- The hand of a toy robot's left arm, which a child slides out and in; a gun on top of the arm moves with it.
- Datum: shoulder axis, arm along −x, outer side −y, up +z; mm.
- Guides: rails at y 6.2, z ±6.64, and at y −6.2, z ±6.51; arm walls at y ±9.2.
- Cuff: mouth 15 × 14, ending at x −69; the fingers hide in it.
- Outer wall, y −9.2 to −11: slot x −57.1 to −33.2, 7.2 high, with a rim round it out to y −11.5.
- Top: trough of 3.6 radius about z 11.7, from x −51 back under a hood; floor slot 3 wide from x −49.9. Under the hood, whose roof is at z 15.4, the floor is open 8 wide from x −37.5 to −18.6; there the arm's top half goes on over the gun.
- Click spring below, at x −40.5: bump with a 0.5 tip radius, fixed; it must hold both ends of the travel.
- Drawn in, nothing may pass y −12.4 farther than 43.7 from the shoulder.
- Any gripped part: 67 N pull. Sliding effort: 10 N at most.
- 150,000 a year.

A separate knob or gun would be a small part that a 67 N pull could free, so fingers, slide, knob and gun are one ABS injection moulding.

The knob is 9.7 mm long, which leaves 14.2 mm of travel in its slot. The slot's ends are the stops. Drawn in, the knob ends 42.9 mm from the shoulder, just inside the limit.

The gun is four beads on a stem, tied down by a web 2 mm thick and 14.2 mm long that runs in the floor slot. An upward pull on the front bead gives about 8 MPa in the web. A pull across gives 37 MPa or more, so the web may yield before the gun leans on its trough; this has to be tested.

The body is 14 × 13 mm and rides between the rails. Four runners reach out to 8.9 mm and guide it on the arm's walls. Underneath, two notches 14.2 mm apart catch the spring. Their 20° flanks keep the effort low.

The inside is cored from the palm side to a 1.8 mm wall, which avoids sinks in the body. The gun's beads are solid, up to 4.3 mm thick, and the middle fingertip is 3.3 mm, so sinks must be expected there. A gate at the gun's rear end packs the beads best. The middle one of the three fingers leads by 1.5 mm.

CAD program (FreeCAD, mm):

```python
"""Left hand. Three fingers, the slide, its ribbed knob and the gun, in one moulding."""

import math
import FreeCAD as App
import Part
from FreeCAD import Vector

LEFT = -1
RIGHT = 1
UPPER = 1
LOWER = -1
FAR = 45  # past any wall of a shell
THIN_WALL = 1.8
RIB = 1.3
DRAFT, SHUT_OFF = 0.6, 3.2  # on walls; on edges where the mould closes steel on steel
LEAD = 0.4
BUMP_R = 0.5
NOTCH = 0.5
HAND_FLANK = 20
ARM_HALF = 11
ARM_EDGE_R = 0.8
SLOT_X = (-57.1, -33.2)
HOOD_Z = 11.7
HAND_LEAF_X = -40.5
HAND_HALF, HAND_TOP, HAND_BACK_X, HAND_TRAVEL = 7, 6.5, -17.7, 14.2
FINGER_CURVE, FINGER_LEAD, FINGER_HALF, PALM_X = [(-57.8, -7), (-64.1, -1.5), (-66.7, 7)], 1.5, 2.3, -57
KNOB_LENGTH, KNOB_HALF, KNOB_Y, KNOB_RIBS = SLOT_X[1] - SLOT_X[0] - HAND_TRAVEL, 3.3, -14.6, 4
FINGER_EDGE_R = 0.5
RUNNER_X, RUNNER_HALF, RUNNER_Z = (-46.5, -18.5), 8.9, (4.8, 6.3)
GUN_X, GUN_R, GUN_BEADS, BEAD_PITCH, GUN_SOLE = (-35.6, -20.5), 3.1, 4, 3.4, 10.5
GUN_STEM_R = 2
GUN_RIB_X = -33
GUN_WEB_X, GUN_WEB_HALF = (-35.2, -21), 1


def tan(degrees):
    return math.tan(math.radians(degrees))


def about(centre, half):
    return centre - half, centre + half


def grown(span, by):
    return span[0] - by, span[1] + by


def sided(span, side):
    return tuple(sorted(side * v for v in span))


def block(x, y, z, draft=DRAFT):
    """A box that narrows along Y from the first value of that span to the second."""
    inset = abs(y[1] - y[0]) * tan(draft)
    ends = [(x, z), (grown(x, -inset), grown(z, -inset))]
    if y[0] > y[1]:
        ends.reverse()
    (x1, z1), (x2, z2) = ends
    return Part.makeWedge(x1[0], min(y), z1[0], z2[0], x2[0], x1[1], max(y), z1[1], z2[1], x2[1])


HAND_MID = HAND_TOP - HAND_HALF * tan(DRAFT)


def wedge(flank, tip):
    """Half the width that a flank of this angle has 1 mm up, and the height at which it would end sharp over a round tip."""
    return 1 / tan(flank), tip + BUMP_R / math.cos(math.radians(flank)) - BUMP_R


def click_notch(plane, length, flank):
    """The groove that the bump of a click spring drops into. The plane lies on the underside of the hand, facing out of it."""
    spread, depth = wedge(flank, NOTCH)
    corners = [(0, -depth), (spread * (depth + 0.3), 0.3), (-spread * (depth + 0.3), 0.3), (0, -depth)]
    profile = Part.Face(Part.makePolygon([Vector(x, -length / 2, z) for x, z in corners]))
    return profile.extrude(Vector(0, length, 0)).transformed(plane.toMatrix())


def hand_slab(z, x):
    """Between two faces of the hand, with their draft toward its outer side."""
    return block(x, (HAND_HALF, -FAR), z)


def hand_plan(lead, inset=0):
    """The hand seen from above, curving in to the fingertips."""
    z = -FAR / 4
    start, middle, end = [Vector(x - lead + inset, max(y, inset - HAND_HALF), z) for x, y in FINGER_CURVE]
    curve = Part.Arc(start, middle, end).toShape()
    back = Part.makePolygon([
        end,
        Vector(end.x, HAND_HALF + 1, z),
        Vector(0, HAND_HALF + 1, z),
        Vector(0, inset - HAND_HALF, z),
        start,
    ])
    return Part.Face(Part.Wire([curve] + back.Edges)).extrude(Vector(0, 0, FAR / 2))


def hand_room():
    wall, knob = THIN_WALL, SLOT_X[1] - KNOB_LENGTH / 2
    ends = [-99, *about(PALM_X, RIB / 2), *about(GUN_RIB_X, RIB / 2), HAND_BACK_X - wall]
    plan = hand_plan(0, wall)
    rooms = [block(x, (HAND_HALF + 0.5, -FAR), about(0, HAND_TOP - wall)).common(plan) for x in zip(ends[::2], ends[1::2])]
    rooms.append(block(about(knob, KNOB_LENGTH / 2 - wall), (wall + 1 - HAND_HALF, KNOB_Y + wall + 0.4), about(0, KNOB_HALF - wall + 0.2)))
    return rooms[0].multiFuse(rooms[1:]).removeSplitter()


def gun_relief():
    """A shallow flat in the top of the hand, beside the gun's web on the palm side, drafted for the half of the mould that forms that side"""
    ends = block(grown(GUN_X, 1), (ARM_HALF, 0), about(0, FAR), SHUT_OFF)
    return ends.common(block(about(0, FAR), (ARM_HALF, -1), (HAND_MID - LEAD, FAR)))


def gun():
    """Four beads on a stem. A web under their whole length ties them to the hand."""
    bead_r = BEAD_PITCH / 2 + 0.15
    half = math.sqrt(bead_r ** 2 - (GUN_STEM_R - GUN_R + bead_r) ** 2)  # of a bead, where it meets the stem
    corner = Vector(GUN_X[0], GUN_STEM_R, HOOD_Z)
    edges, last = [], corner
    for k in range(GUN_BEADS):
        x = GUN_X[0] + BEAD_PITCH * (k + 0.5)
        start, end = Vector(x - half, GUN_STEM_R, HOOD_Z), Vector(x + half, GUN_STEM_R, HOOD_Z)
        edges.append(Part.LineSegment(last, start).toShape())
        edges.append(Part.Arc(start, Vector(x, GUN_R, HOOD_Z), end).toShape())
        last = end
    edges += Part.makePolygon([
        last,
        Vector(GUN_X[1], GUN_STEM_R, HOOD_Z),
        Vector(GUN_X[1], 0, HOOD_Z),
        Vector(GUN_X[0], 0, HOOD_Z),
        corner,
    ]).Edges
    beads = Part.Face(Part.Wire(edges)).revolve(Vector(0, 0, HOOD_Z), Vector(1, 0, 0), 360)
    beads = beads.common(Part.makeBox(FAR, FAR, FAR, Vector(-FAR, -FAR / 2, GUN_SOLE)))

    z = HAND_TOP - 1
    x1, x2 = grown(GUN_WEB_X, -GUN_WEB_HALF)
    a, b = Vector(x1, -GUN_WEB_HALF, z), Vector(x2, -GUN_WEB_HALF, z)
    c, d = Vector(x2, GUN_WEB_HALF, z), Vector(x1, GUN_WEB_HALF, z)
    slot = Part.Wire([
        Part.LineSegment(a, b).toShape(),
        Part.Arc(b, Vector(GUN_WEB_X[1], 0, z), c).toShape(),
        Part.LineSegment(c, d).toShape(),
        Part.Arc(d, Vector(GUN_WEB_X[0], 0, z), a).toShape(),
    ])
    web = Part.Face(slot).extrude(Vector(0, 0, HOOD_Z - HAND_TOP + 1))
    return beads.fuse(web).removeSplitter()


def runner(side, way):
    """A wall of the slide runs on to the side of the arm, which guides it"""
    flange = block(RUNNER_X, (way * (HAND_HALF - 1), way * RUNNER_HALF), sided(RUNNER_Z, side))
    return flange.makeChamfer(LEAD, [e for e in flange.Edges if way * e.CenterOfMass.y > RUNNER_HALF - 0.01])


pitch = KNOB_LENGTH / KNOB_RIBS
knob_x, rib_y = SLOT_X[1] - KNOB_LENGTH / 2, KNOB_Y + pitch / 2
knob = Part.makeBox(KNOB_LENGTH + 0.1, -KNOB_Y - HAND_HALF, FAR / 2, Vector(knob_x - (KNOB_LENGTH + 0.1) / 2, rib_y, -FAR / 4))
knob = knob.multiFuse([
    Part.makeCylinder(pitch / 2 + 0.15, FAR / 2, Vector(knob_x + pitch * (k - (KNOB_RIBS - 1) / 2), rib_y, -FAR / 4))
    for k in range(KNOB_RIBS)
]).removeSplitter()
outline = block((SLOT_X[1] - KNOB_LENGTH, SLOT_X[1]), (1 - HAND_HALF, -FAR), about(0, KNOB_HALF))
outline = outline.makeFillet(ARM_EDGE_R, [e for e in outline.Edges if e.Length > FAR / 2])
knob = knob.common(outline)

plates = []
for lead, half, back in ((0, HAND_TOP, HAND_BACK_X), (FINGER_LEAD, FINGER_HALF, PALM_X)):
    fingers = hand_plan(lead).common(hand_slab(about(0, half), (-99, back)))
    curved = [e for e in fingers.Edges if not isinstance(e.Curve, Part.Line) and abs(e.CenterOfMass.z) > 1]
    plates.append(fingers.makeFillet(FINGER_EDGE_R, curved))
hand = plates[0].fuse(plates[1]).removeSplitter()
hand = hand.makeChamfer(LEAD, [e for e in hand.Edges if e.CenterOfMass.x > HAND_BACK_X - 0.5 and abs(e.CenterOfMass.z) > 1])
hand = hand.multiFuse([knob, *[runner(s, way) for s in (UPPER, LOWER) for way in (LEFT, RIGHT)]]).removeSplitter()
hand = hand.cut(hand_room()).cut(gun_relief())
hand = hand.fuse(gun()).removeSplitter()
for x in (HAND_LEAF_X, HAND_LEAF_X + HAND_TRAVEL):
    underside = App.Placement(Vector(x, 0, -HAND_MID), App.Rotation(Vector(1, 0, 0), 180 - 1))
    hand = hand.cut(click_notch(underside, FAR / 2, HAND_FLANK))

result = hand.removeSplitter()
Part.show(result)
```
